To release a hoist's hook, a hand lifts a hardened lock ring by 8 mm against up to 12 N, and this part is what the hand holds; it also houses the safety catch. From the upper face of the flange below, 72 mm across with two flats 54 mm apart, the ring is 44 mm across and 44 mm high with a 48 mm rim on its top 3 mm; an 8 mm stud stands 30 mm off the axis and 37 mm high, and the control housing hangs 53 mm up. At 27 mm height a 12 mm button crosses the stud at a tangent, from 8 mm behind it to 18 mm in front, and moves 2.1 mm inward on a spring 6 mm across and 10 mm long; 200 a year.

The catch needs deep bores beside the ring, so the wall is up to 18 mm thick. A moulding that thick would sink and void, so I turn it from acetal bar, in which the steel button and stud also slide without grease.

The bore is 43.91 mm, a light press on the ring, and a recess takes the ring's rim. At 44 mm high the sleeve ends 1 mm short of the housing when lifted.

It is 80 mm across, for the hand and for the catch, and tapers to 72.6 mm at the foot to meet the flange. Two milled flats slope out from the flange's flats over 28 mm.

The stud's bore has 0.2 mm of play all round and is 38 mm deep. The button runs in a 12.2 mm bore with the spring's hole behind it, and 1.9 mm of wall remains towards the ring. A 19 mm well is there to sink the button, so that a finger finds it but a passing edge hardly can. The well is open at the sleeve's side, where the rim of a button that ends 18 mm in front of the stud lies only 0.2 mm under the skin: a level edge across the well presses it in by about 1.7 mm, while 1.5 mm frees the catch. So I ask the button's designer to end it 16 mm in front of the stud, and the well is drawn for that: the rim then lies 0.25 mm below such an edge, and the button still stands 3 mm over the well's floor for its 2.1 mm of travel. With a button that ends at 18 mm the well fails to shield it, so no catch is to be made before the button is shortened.

The model, in CadQuery:

```python
"""Sleeve."""

import cadquery as cq

FLANGE = (72, 3)
FLANGE_FLAT = 27
SLEEVE_D = 80
SLEEVE_H = 44
SLEEVE_TAPER = 18
SLEEVE_FLAT = 28
LOCK_D = 44
LOCK_RIM = (48, 3)
SLEEVE_BORE, SLEEVE_RECESS, SLEEVE_RADII = LOCK_D - 0.09, LOCK_RIM[0] + 0.6, (40, 4)  # pressed onto the lock ring, and shut in between its rim and the flange
CATCH_X, CATCH_Z, CATCH_PLAY = -30, 27, 0.2  # its height over the flange
STUD_D = 8
STUD_TOP = 37
BUTTON_D = 12
BUTTON_FLOOR = (-11, -18)
BUTTON_SPRING_HOLE = 6.5
BUTTON_WELL = (19, 13)  # diameter and floor: it is open at the sleeve's side, so the button lies sunk only if it ends 16 from the stud's axis


def flats(half, height, rise):
    """Two flats across y that begin half from the axis and run out over rise."""
    tool = cq.Workplane("YZ")
    for way in (-1, 1):
        tool = tool.polyline(
            [(way * half, 0), (way * SLEEVE_D, 0), (way * SLEEVE_D, height), (way * (half + rise), height)]
        ).close()
    return tool.extrude(SLEEVE_D, both=True)


def sleeve_corners():
    return [(FLANGE[0] / 2 + 0.3, 0), (SLEEVE_D / 2, SLEEVE_TAPER), (SLEEVE_D / 2, SLEEVE_H)]


profile = (
    cq.Sketch()
    .polygon([(SLEEVE_BORE / 2, 0), *sleeve_corners(), (SLEEVE_BORE / 2, SLEEVE_H), (SLEEVE_BORE / 2, 0)])
    .vertices(">X exc >Y")
    .fillet(SLEEVE_RADII[0])
    .reset()
    .vertices(">X and >Y")
    .fillet(SLEEVE_RADII[1])
    .reset()
)
sleeve = cq.Workplane("XZ").placeSketch(profile).revolve(360, (0, 0, 0), (0, 1, 0))

recess = cq.Workplane("XY", origin=(0, 0, SLEEVE_H - LOCK_RIM[1])).circle(SLEEVE_RECESS / 2).extrude(LOCK_RIM[1])
sleeve = sleeve.cut(recess)
sleeve = sleeve.cut(flats(FLANGE_FLAT + 0.3, SLEEVE_FLAT, SLEEVE_D / 2 - FLANGE_FLAT))

stud_d, stud_depth = STUD_D + 2 * CATCH_PLAY, STUD_TOP + 1
stud_hole = (
    cq.Workplane("XZ", origin=(CATCH_X, 0, 0))
    .polyline([(0, 0), (stud_d / 2, 0), (stud_d / 2, stud_depth), (0, stud_depth + 0.3 * stud_d)])
    .close()
    .revolve(360, (0, 0, 0), (0, 1, 0))
)
sleeve = sleeve.cut(stud_hole)

for d, floor in (BUTTON_WELL, *zip((BUTTON_D + CATCH_PLAY, BUTTON_SPRING_HOLE), BUTTON_FLOOR)):
    button_hole = cq.Workplane("XZ", origin=(CATCH_X, SLEEVE_D, CATCH_Z)).circle(d / 2).extrude(SLEEVE_D - floor)
    sleeve = sleeve.cut(button_hole)

result = sleeve
```
